This link of a robot arm turns on the base and holds the upper arm between two cheeks.

Datum: the vertical axis at the height of the arm's axis; x across, y rearward, z up, in mm.

- Below: a 176 disc seats at z = -171; eight M6 on 160; a 12 pin at x = 80, which stands 17 up and is also the stop about z. The base's fixed neck, 190 across, ends at z = -186.8.
- The arm's axis lies along x at y = -25. Its drum runs from x = -58 to 63, up to 87 in radius, and swings 100° back and 135° forward.
- Cheek at -x: a 138 reducer passes in; a 160 plate seats at x = -84, sixteen M5 on 150. A 163 seal lip runs at x = -65.
- Cheek at +x: bearing, 150 outside, x = 69 to 85.
- Stop buffers, 22 x 20 high: feet at (41, -32, -128), leaning 30° forward, and (41, 64, -108).
- Covers join at x = ±94. A 19 harness rises centrally to the +x cheek.

Peaks: 304 N m about z, 459 about x; 38 kN on one buffer, or 11 kN on the pin, in a crash. Indoors. 600 yearly.

A fork with hollow cheeks on a ring-shaped foot suits a cored sand casting. I take A356, heat treated to T6, with 5 mm walls, and mill only the seats.

The cheeks stand 132 mm apart, which leaves 3 mm to the drum on the +x side and 8 mm on the other, where the seal needs room. Each bore sits in a solid ring 170 mm across, which leaves 10 mm round the 150 mm bearing. On the -x side a raised ring is machined for the seal lip, because a cast face would wear it.

The foot is a 19 mm thick ring. About the vertical axis its screws must pass 304 / 0.08 = 3.8 kN, and eight M6 at 8 kN each hold 8 × 8 × 0.15 = 9.6 kN by friction. A crash against the stop brings up to 11 kN, which friction alone does not hold. The pin takes the other 1.4 kN, and presses on the casting with 1400 / (12 × 17) = 7 MPa.

The buffers stand sunk in pockets in solid corners, so that a crash load goes into a block and not into a 5 mm wall. The thin lip at the bearing seat remains the doubtful place in such a crash, and should be inspected after one.

The model, in CadQuery:

```python
"""Shoulder."""

import math
import cadquery as cq

J2_AHEAD, J2_HEIGHT = 25, 400
STOCK = 2  # left on a casting's faces and bores for machining
DRAFT = 1.5  # degrees
BLEND = 2  # radius at the root of a cast boss
LEAD_IN = 0.5  # chamfer at every seat and spigot
SLIP = 0.04
FLOAT = 0.4  # a support bearing is pressed to the shoulder of its journal, and its outer ring slides to this far from the floor of its seat
PRINT = 22  # a core stands this far out of its casting
PITCH = {4: 0.7, 5: 0.8, 6: 1, 8: 1.25}
TAP_DRILL = {4: 3.3, 5: 4.2, 6: 5, 8: 6.8}
DRILL_POINT = 140
GATE_RELIEF = (14, 3, 0.6)  # width, corner radius and depth of the pocket in a link that takes the scar of its cover's gate
J2_BEARING_OUTER, J2_BEARING_WIDE = 150, 16
J2_BEARING_CLIP = 2.5  # thickness of its retaining ring
BORE_RING_GROOVE = 152.6
NECK_R = 95
TABLE_D = 176
TABLE_TOP = 229
TABLE_CIRCLE = 160
TABLE_SCREWS = 8
STOP_R = 80
STOP_PIN_D = 12
SKIRT, CHEEK_IN, CHEEK_OUT, SHOULDER_WALL = -186, 66, 94, 5
SHOULDER_ROWS = [(-190, 79, 95, -95.5, -52, 95.5, 52), (-156, 98, 108, -100, -48, 98, 48), (-110, 98, 108, -104, -76, 92, 60),
                 (-55, 98, 108, -111, -101, 79, 66), (-20, 98, 108, -117, -113, 70.5, 66.5), (0, 98, 108, -118.5, -116, 68.5, 66)]
SHOULDER_SADDLE = [(-135, -177), (5, -94), (120, -101)]  # y, z of the floor between the cheeks
SHOULDER_SADDLE_R = 16
J2_BUFFER = (22, 20, 8)
J2_BUFFER_SEAT_D = 25
J2_BUFFER_TILT = 30
J2_BUFFER_SEATS = [("front saddle", (41, -32.4, -128)), ("+Z", (41, 64, -108.2))]
J2_BUFFER_BLOCKS = [((23, 72), (-62, -14), (-162, -100)), ((23, 76), (47, 100), (-128, -90)), ((32, 50), (50, 100), (-160, -120))]  # they stand on the ring
V_FACE_D, V_FACE_X = 166, -65  # the raised and machined ring on which the V-ring runs
COVER_FOOT = -156
SHOULDER_COVER_SCREWS = [(-25, 86), (-110, -8), (60, -8), (-83, -86), (58, -86), (-46, -147), (46, -147)]
LUGS, LUG_D, LUG_X = [(-29.5, -167), (29.5, -167)], 16, 113  # for the transport frame
PLUG_AT, PLUG_D, PLUG_X = (-80, -161), 12, 56
J2_PLATE_D = 160
J2_PLATE_X = -84
J2_PLATE_CIRCLE = 150
J2_PLATE_SCREWS = 16
J2_PASS_D = 140
J2_BEARING_X, J2_LIP_D = 69, 143
J2_BORE_RING_X = J2_BEARING_X + J2_BEARING_WIDE + FLOAT  # the outer ring floats between this ring and the floor of its seat
SHOULDER_RING = 19  # the ring that stands on the turntable
ZERO_SLOT = (16, 4, 2)  # a pair of these takes the gauge that sets an axis to zero
SHOULDER_CLIP = (74, -12, -102)
CLIP_THREAD = 5
SHOULDER_EARTH = (CHEEK_OUT, 2, -77)
EARTH_DEEP = 8
TILT = math.radians(J2_BUFFER_TILT)
WAY = {"+X": (1, 0, 0), "-X": (-1, 0, 0), "-Y": (0, -1, 0), "+Z": (0, 0, 1), "-Z": (0, 0, -1),
       "front saddle": (0, -math.sin(TILT), math.cos(TILT))}
SIDES = ((1, "+X"), (-1, "-X"))


def frame(way, at):
    """A plane at a point that looks along way; its x is the piece's y on faces along X, else the piece's x."""
    x = cq.Vector(0, 1, 0) if "X" in way else cq.Vector(1, 0, 0)
    return cq.Plane(cq.Vector(at), x, cq.Vector(WAY[way]))


def circle_of(way, at, d, count, start=0):
    """Points on a bolt circle."""
    angles = [math.radians(start + 360 * k / count) for k in range(count)]
    return [frame(way, at).toWorldCoords((d / 2 * math.cos(a), d / 2 * math.sin(a), 0)) for a in angles]


def rounded(corners):
    """A closed outline through corners (x, y, z, radius)."""
    points, ends, edges = [cq.Vector(*c[:3]) for c in corners], [], []
    for k, p in enumerate(points):
        a = (points[k - 1] - p).normalized()
        b = (points[(k + 1) % len(points)] - p).normalized()
        r = corners[k][3]
        half = math.acos(a.dot(b)) / 2
        if r:
            ends.append((p + a * (r / math.tan(half)), p + (a + b).normalized() * (r * (1 / math.sin(half) - 1)), p + b * (r / math.tan(half))))
        else:
            ends.append((p, p, p))
    for k, arc in enumerate(ends):
        if corners[k][3]:
            edges.append(cq.Edge.makeThreePointArc(*arc))
        edges.append(cq.Edge.makeLine(arc[2], ends[(k + 1) % len(ends)][0]))
    return cq.Wire.assembleEdges(edges)


def row_at(rows, s):
    """The row at s, on curves that pass through the given rows and never overshoot them."""
    rates = [[(v - u) / (b[0] - a[0]) for u, v in zip(a, b)] for a, b in zip(rows, rows[1:])]
    slopes = [rates[0], *([2 * p * q / (p + q) if p * q > 0 else 0 for p, q in zip(a, b)] for a, b in zip(rates, rates[1:])), rates[-1]]
    k = min(max(sum(r[0] <= s for r in rows) - 1, 0), len(rows) - 2)
    h = rows[k + 1][0] - rows[k][0]
    t = (s - rows[k][0]) / h
    return [(1 + 2 * t) * (1 - t) ** 2 * a + t * (1 - t) ** 2 * h * p + t * t * (3 - 2 * t) * b + t * t * (t - 1) * h * q for a, b, p, q in zip(rows[k], rows[k + 1], slopes[k], slopes[k + 1])]


def slab(x, y, z, r=0):
    """A block between pairs of coordinates, with all its edges rounded by r."""
    (x0, x1), (y0, y1), (z0, z1) = sorted(x), sorted(y), sorted(z)
    block = cq.Workplane().box(x1 - x0, y1 - y0, z1 - z0, centered=False).translate((x0, y0, z0))
    return block.edges().fillet(r) if r else block


def peg(way, at, d, long, draft=0.0):
    """A round boss or core that runs from a point along way."""
    if draft:
        body = cq.Solid.makeCone(d / 2, d / 2 - long * math.tan(math.radians(draft)), long)
    else:
        body = cq.Solid.makeCylinder(d / 2, long)
    return body.moved(cq.Location(frame(way, at)))


def turned(profile, plane):
    """A solid of revolution about the plane's z, from (radius, z) corners."""
    side = cq.Plane(plane.origin, plane.xDir, plane.yDir * -1)
    return cq.Workplane(side).polyline(profile).close().revolve(360, (0, 0, 0), (0, 1, 0)).val()


def fork_gap(half, floor, top, r):
    """The room between the cheeks of a fork: a U of that half width over a floor through (y, z) points."""
    lean = math.tan(math.radians(DRAFT)) * half
    return cq.Solid.makeLoft([rounded([(0, y, z, 0), (half, y, z + lean, r), (half, y, top, 0), (0, y, top + lean, 0), (-half, y, top, 0), (-half, y, z + lean, r)]) for y, z in floor], True)


def pocket(way, at, wide, high, r, deep):
    """A cutter for a rounded rectangular pocket."""
    plane = frame(way, at)
    corners = [plane.toWorldCoords((u * wide / 2, v * high / 2, -deep)) for u, v in ((1, 1), (-1, 1), (-1, -1), (1, -1))]
    outline = rounded([(*c.toTuple(), r - 0.01) for c in corners])
    return cq.Solid.extrudeLinear(outline, [], cq.Vector(WAY[way]) * (deep + 0.2))


def bore(way, at, d, deep, fit=False):
    """A cutter for a flat-floored bore; a fit has a lead-in."""
    r = d / 2
    mouth = [(r, -LEAD_IN), (r + LEAD_IN + 0.1, 0.1)] if fit else [(r, 0.1)]
    return turned([(0, -deep), (r, -deep), *mouth, (0, 0.1)], frame(way, at))


def tapped(way, points, d, deep):
    """Cutters for tapped holes, with the drill's point below the thread."""
    r, core = d / 2, TAP_DRILL[d] / 2
    drilled = deep + 2 * PITCH[d]
    profile = [(0, -drilled - core / math.tan(math.radians(DRILL_POINT / 2))), (core, -drilled), (core, -deep), (r, -deep), (r, 0.5), (0, 0.5)]
    return [turned(profile, frame(way, p)) for p in points]


def shoulder_section(z, corner, bulge, front, front_corner, rear, rear_corner, wall=0.0):
    x, f, r = corner, front_corner + 1.3 * wall, rear_corner - 1.3 * wall
    return (
        cq.Workplane("XY", origin=(0, 0, z))
        .moveTo(x, f)
        .threePointArc((0, front + wall), (-x, f))
        .threePointArc((wall - bulge, (f + r) / 2), (-x, r))
        .threePointArc((0, rear - wall), (x, r))
        .threePointArc((bulge - wall, (f + r) / 2), (x, f))
        .close()
        .val()
    )


def lofted(count, first, last, wall=0.0):
    """A smooth solid through evenly spaced sections."""
    heights = [first + (last - first) * k / (count - 1) for k in range(count)]
    return cq.Solid.makeLoft([shoulder_section(*row_at(SHOULDER_ROWS, z), wall) for z in heights])


def over_j2(section):
    """Closes the loft with half a turn of its last section about the axis of J2."""
    rear = cq.Workplane().box(300, 150, 20, centered=(True, False, True)).translate((0, -J2_AHEAD, 0)).val()
    half = cq.Face.makeFromWires(section).intersect(rear).Faces()[0]
    return cq.Solid.revolve(half, 180, cq.Vector(0, -J2_AHEAD, 0), cq.Vector(1, -J2_AHEAD, 0))


def shoulder_skin():
    skin = cq.Workplane(obj=lofted(13, SHOULDER_ROWS[0][0], SHOULDER_ROWS[-1][0]))
    skin = skin.union(over_j2(shoulder_section(*SHOULDER_ROWS[-1])))
    for side, way in SIDES:
        for y, z in LUGS:
            skin = skin.union(peg(way, (side * 88, y, z), LUG_D + 1, LUG_X + STOCK - 88, DRAFT))
    # the roots of the lugs
    return skin.edges(cq.selectors.BoxSelector((-110, -45, -180), (110, 45, -150), boundingbox=True)).fillet(BLEND)


def shoulder_gap():
    gap = cq.Workplane(obj=fork_gap(CHEEK_IN, SHOULDER_SADDLE, 112, SHOULDER_SADDLE_R))
    for way, at in J2_BUFFER_SEATS:
        gap = gap.union(peg(way, at, J2_BUFFER_SEAT_D, J2_BUFFER[1], -DRAFT))
    return gap.cut(peg("+X", (-CHEEK_IN - 2, -J2_AHEAD, 0), V_FACE_D + 0.5, CHEEK_IN + 2 + V_FACE_X + STOCK, 3))


def shoulder_room():
    ring, reach = TABLE_TOP - J2_HEIGHT, CHEEK_OUT + STOCK + 0.3
    saddle = [(y, z - SHOULDER_WALL - 1) for y, z in SHOULDER_SADDLE]
    room = (
        cq.Workplane(obj=lofted(9, ring + SHOULDER_RING, -40, SHOULDER_WALL))
        .intersect(slab((-reach, reach), (-130, 130), (-200, 0)))
        .cut(fork_gap(CHEEK_IN + SHOULDER_WALL + 1, saddle, 112, SHOULDER_SADDLE_R + SHOULDER_WALL))
    )
    for side, way in SIDES:
        room = room.cut(peg(way, (side * 60, -J2_AHEAD, 0), 170, 40))  # rings round the bores
        room = room.cut(slab((side * 87, side * 120), (-130, 130), (-200, COVER_FOOT + 12)))  # the sill under the cover
        for y, z in SHOULDER_COVER_SCREWS[3:]:
            room = room.cut(peg(way, (side * 69, y, z), 10, 31))
        room = room.cut(peg(way, (side * 36, *PLUG_AT), 22, 60))
        room = room.union(peg(way, (side * (CHEEK_IN - 6), -J2_AHEAD, 0), J2_PASS_D - 2 * STOCK + 0.5, CHEEK_OUT - CHEEK_IN + PRINT + 6, DRAFT))
    room = room.cut(peg("-X", SHOULDER_CLIP, 14, 16)).cut(peg("+X", (69, *SHOULDER_EARTH[1:]), 13, 31))
    skirt = TABLE_D / 2 - STOCK
    room = room.union(
        cq.Workplane("XZ")
        .polyline([(0, SKIRT - PRINT - 5), (skirt, SKIRT - PRINT), (skirt, ring - STOCK), (70, ring - STOCK), (70, ring + SHOULDER_RING + 3), (0, ring + SHOULDER_RING + 3)])
        .close()
        .revolve(360, (0, 0, 0), (0, 1, 0))
    )
    for block in J2_BUFFER_BLOCKS:
        room = room.cut(slab(*block, 4))
    return room


J2_PLATE_HOLES = circle_of("-X", (J2_PLATE_X, -J2_AHEAD, 0), J2_PLATE_CIRCLE, J2_PLATE_SCREWS, 180 / J2_PLATE_SCREWS)
TABLE_HOLES = circle_of("+Z", (0, 0, TABLE_TOP - J2_HEIGHT), TABLE_CIRCLE, TABLE_SCREWS, 22.5)
SLOT_LONG, SLOT_WIDE, SLOT_DEEP = ZERO_SLOT
GATE_WIDE, GATE_R, GATE_DEEP = GATE_RELIEF

SHOULDER_CUTS = [
    # skirt
    slab((-110, 110), (-110, 110), (SKIRT - 2 * STOCK - 1, SKIRT)).val(),
    # turntable seat, its screws and the stop pin
    bore("-Z", (0, 0, SKIRT), TABLE_D, TABLE_TOP - J2_HEIGHT - SKIRT, True),
    *tapped("-Z", TABLE_HOLES, 6, 15),
    bore("-Z", (STOP_R, 0, TABLE_TOP - J2_HEIGHT), STOP_PIN_D + SLIP / 2, SHOULDER_RING + 0.5),
    # zero slot
    pocket("-Z", (0, NECK_R + 4 - SLOT_DEEP, SKIRT), SLOT_WIDE, 8, SLOT_WIDE / 2, SLOT_LONG / 2),
]
for side, way in SIDES:
    SHOULDER_CUTS += [
        # cover seat
        pocket(way, (side * (CHEEK_OUT + 16), -20, COVER_FOOT + 129.5), 230, 260, 10, 16),
        # transport lugs
        *[pocket(way, (side * (LUG_X + STOCK), y, z), 24, 24, 10, STOCK) for y, z in LUGS],
        *tapped(way, [(side * LUG_X, y, z) for y, z in LUGS], 8, 14),
        # relief for the cover's gate
        pocket(way, (side * CHEEK_OUT, 0, COVER_FOOT + GATE_WIDE / 2 - 0.5), GATE_WIDE, GATE_WIDE, GATE_R, GATE_DEEP),
        # cover screws
        *tapped(way, [(side * CHEEK_OUT, y, z) for y, z in SHOULDER_COVER_SCREWS], 4, 8),
        # plug and its recess
        bore(way, (side * 80, *PLUG_AT), PLUG_D, 80 - PLUG_X),
        *tapped(way, [(side * PLUG_X, *PLUG_AT)], 6, 10),
    ]
SHOULDER_CUTS += [
    # J2 bearing seat, journal way and snap ring's groove
    bore("+X", (CHEEK_OUT, -J2_AHEAD, 0), J2_BEARING_OUTER + SLIP, CHEEK_OUT - J2_BEARING_X + FLOAT, True),
    bore("+X", (J2_BEARING_X - FLOAT, -J2_AHEAD, 0), J2_LIP_D, J2_BEARING_X - CHEEK_IN + 1),
    peg("+X", (J2_BORE_RING_X - 0.15, -J2_AHEAD, 0), BORE_RING_GROOVE, J2_BEARING_CLIP + 0.15),
    *tapped("+X", [SHOULDER_EARTH], 5, EARTH_DEEP),  # on the cover seat
    # cable clip
    *tapped("+X", [SHOULDER_CLIP], CLIP_THREAD, 2 * CLIP_THREAD - 1.5),
    # output plate seat, reducer way and output plate screws
    bore("-X", (-CHEEK_OUT, -J2_AHEAD, 0), J2_PLATE_D, CHEEK_OUT + J2_PLATE_X, True),
    bore("-X", (J2_PLATE_X, -J2_AHEAD, 0), J2_PASS_D, -J2_PLATE_X - CHEEK_IN + 1),
    *tapped("-X", J2_PLATE_HOLES, 5, 11.5),
    # zero slot
    pocket("-Y", (-CHEEK_IN, -118, 0), SLOT_LONG, SLOT_WIDE, SLOT_WIDE / 2, SLOT_DEEP + 1),
]
V_FACE = bore("+X", (V_FACE_X + STOCK, -J2_AHEAD, 0), V_FACE_D + 2, STOCK)
SHOULDER_JIG = [cutter for way, at in J2_BUFFER_SEATS for cutter in tapped(way, [at], 4, 9.5)]  # buffer screws

shoulder = shoulder_skin().cut(shoulder_gap()).cut(shoulder_room())
shoulder = shoulder.cut(cq.Workplane().newObject([*SHOULDER_CUTS, V_FACE, *SHOULDER_JIG]), clean=False)

result = shoulder
```
